- Bearing between a pipette's handle and its swivelling head; the head must stay at any angle, and come off for cleaning every three months.
- Datum: the handle's foot, up positive. The handle has an M20 × 1 thread from 1 mm up, and a recess 21.8 mm wide and 1 mm deep below it.
- The head's neck passes through: 13.86 mm diameter at −8.5, tapering to 13.5 mm at +8. Its shoulder, 16 mm across, faces up at −9.
- A wave washer, 14 × 18 mm, presses down at +8 with 70 N and draws that shoulder up. Friction about 0.2.
- Picking up eight tips adds 8 × 4 = 32 N upward.
- The ejector's collar, bore 16.4 mm, surrounds the part up to −0.3. It can be held 5 mm lower, which is the only access for a tool.
- 4 to 40 °C, 70% ethanol; 20,000 a year.

The head needs a bearing that stays with it when it leaves the handle, so I use a threaded sleeve on the neck, moulded in PBT-GF30.

The upper 7 mm carries the M20 × 1 thread, and a 21.6 mm flange seats in the handle's recess. Below it a 16 mm shank runs down to the neck's shoulder, inside the ejector's collar with 0.2 mm a side. That leaves about 1 mm of wall.

The bore follows the neck's taper with 0.08 mm a side, so the neck is guided along 17 mm and the core still draws.

Washer and shoulder rub on the two end faces. At radii near 8 and 7.5 mm they hold 70 × 0.2 × (8 + 7.5) = 217 N·mm. The foot is the smallest face, about 33 mm²; with tips being loaded it sees (70 + 32) / 33 = 3 MPa.

Two 2.5 mm holes at −2.5 take the service tool. The collar hides them in use and uncovers them when held down.

The model, in CadQuery:

```python
"""Adapter."""

from math import radians, tan
import cadquery as cq

DRAFT = 0.6
SLOPE = tan(radians(DRAFT))
MODULE_Z = 76
WELL_Z = 94
ADAPTER_Z = 77
NECK_R = 6.75
NECK_PLAY = 0.08
NECK_FOOT_R = NECK_R + SLOPE * (WELL_Z - ADAPTER_Z)
HANDLE_Z = 162
ADAPTER_D = 20
ADAPTER_H = 8
RISE = HANDLE_Z - MODULE_Z


def turned(*points):
    """Revolves (radius, z) corners about Z."""
    return cq.Workplane("XZ").polyline(points).close().revolve(360, (0, 0, 0), (0, 1, 0))


def adapter_bore():
    low, r = ADAPTER_Z - RISE, NECK_FOOT_R + NECK_PLAY
    # it follows the neck's taper
    return turned((0, low), (r + 0.3, low), (r, low + 0.5), (NECK_R + NECK_PLAY, ADAPTER_H), (0, ADAPTER_H))


low = ADAPTER_Z - RISE
# M20 x 1, with two holes for the service tool
adapter = (
    turned((0, low), (8, low), (8, 0), (10.8, 0), (10.8, 1), (ADAPTER_D / 2, 1), (ADAPTER_D / 2, ADAPTER_H), (0, ADAPTER_H))
    .cut(adapter_bore())
    .cut(cq.Workplane("XZ").center(0, -2.5).circle(1.25).extrude(10, both=True))
)

result = adapter
```
